When a timer relay's coil, with about 103 ampere-turns at worst, is energised, its armature swings by 2.8° and moves four contacts; 300,000 are needed a year, for -10 to 50 °C. Taking the middle of the hinge edge as datum, it rocks on the end of a yoke 13 mm wide and 1.2 mm thick, whose two ears, 1.8 mm wide and 0.8 mm long, stick out at the edges, and it closes flat on a 7.2 mm core pole centred 8.7 mm below; the base's barriers begin 14.1 mm below. On its outer face it carries a moulded contact carrier by two 1.5 mm studs, 8 mm apart and 5.2 mm below the hinge, through which the contacts push with 4 x 0.11 N at 17 mm, while a return spring pulls with 2.65 N, 2.8 mm above the hinge.

This is a flat plate of 1 mm soft steel, pierced and blanked with no bends, so that it can lie flat on the pole. It is annealed, because the coil has little pull to spare, and nickel-plated against rust.

The plate is as wide as the yoke, 13 mm, and reaches 12.3 mm below the hinge: 8.7 + 3.6, the pole's lower edge. Anything shorter would leave part of the pole uncovered. Between the hinge's notches, its narrowest place, 9.1 mm² is left for the flux.

Notches in both edges fit round the yoke's ears with 0.15 mm to spare, enough for the small swing, and keep the plate from sliding along or off the hinge without a pin. Above the hinge a 2.4 mm tail narrows to 1.8 mm where the spring hooks on, so the hook can't slip. The spring bends the tail's root with 2.65 x 1.1 / 0.4 = 7 MPa.

CAD program (FreeCAD, mm):

```python
"""Armature. The origin is the middle of the hinge edge, y runs down toward the pole, z out toward the carrier."""

import FreeCAD as App
import Part
from FreeCAD import Vector

CUT_PLAY = 0.3
SIDES = (1, -1)
YOKE_T = 1.2
YOKE_W = 13
YOKE_R = 0.6
EAR_W = 1.8
ANCHOR_W, ANCHOR_L, NECK_W = 2.4, 4.4, 1.8
ARMATURE_T, ARMATURE_L, ARMATURE_HEEL = 1, 12.3, 1.7
SPRING_ARM = 2.8
STUD_D, STUD_X, STUD_AT = 1.5, 4, 5.2


def upright_edges(shape):
    return [e for e in shape.Edges if e.BoundBox.ZLength > ARMATURE_T / 2]


def spring_anchor():
    """A tongue along y from the hinge's level, necked for the spring's hook."""
    tongue = Part.makeBox(ANCHOR_W, ANCHOR_L - YOKE_R, ARMATURE_T,
                          Vector(-ANCHOR_W / 2, YOKE_R, 0))
    tip = [e for e in upright_edges(tongue) if e.CenterOfMass.y > ANCHOR_L - 0.01]
    tongue = tongue.makeFillet(0.6, tip)
    necks = [Part.makeCylinder(0.7, ARMATURE_T, Vector(s * (NECK_W / 2 + 0.7), SPRING_ARM, 0))
             for s in SIDES]
    return tongue.cut(necks)


# The hinge is the x axis; the notches take the yoke's ears.
armature = Part.makeBox(YOKE_W, ARMATURE_L + ARMATURE_HEEL, ARMATURE_T,
                        Vector(-YOKE_W / 2, -ARMATURE_HEEL, 0))
armature = armature.makeFillet(0.8, upright_edges(armature))

notch_w, notch_l = 2 * EAR_W + CUT_PLAY, YOKE_T + CUT_PLAY
notches = [Part.makeBox(notch_w, notch_l, ARMATURE_T,
                        Vector(s * YOKE_W / 2 - notch_w / 2, YOKE_T / 2 - notch_l / 2, 0))
           for s in SIDES]
armature = armature.cut(notches)

anchor = spring_anchor().rotated(Vector(0, 0, 0), Vector(0, 0, 1), 180)
armature = armature.fuse(anchor).removeSplitter()

studs = [Part.makeCylinder(STUD_D / 2, ARMATURE_T, Vector(s * STUD_X, STUD_AT, 0))
         for s in SIDES]
armature = armature.cut(studs)

result = armature
Part.show(result)
```
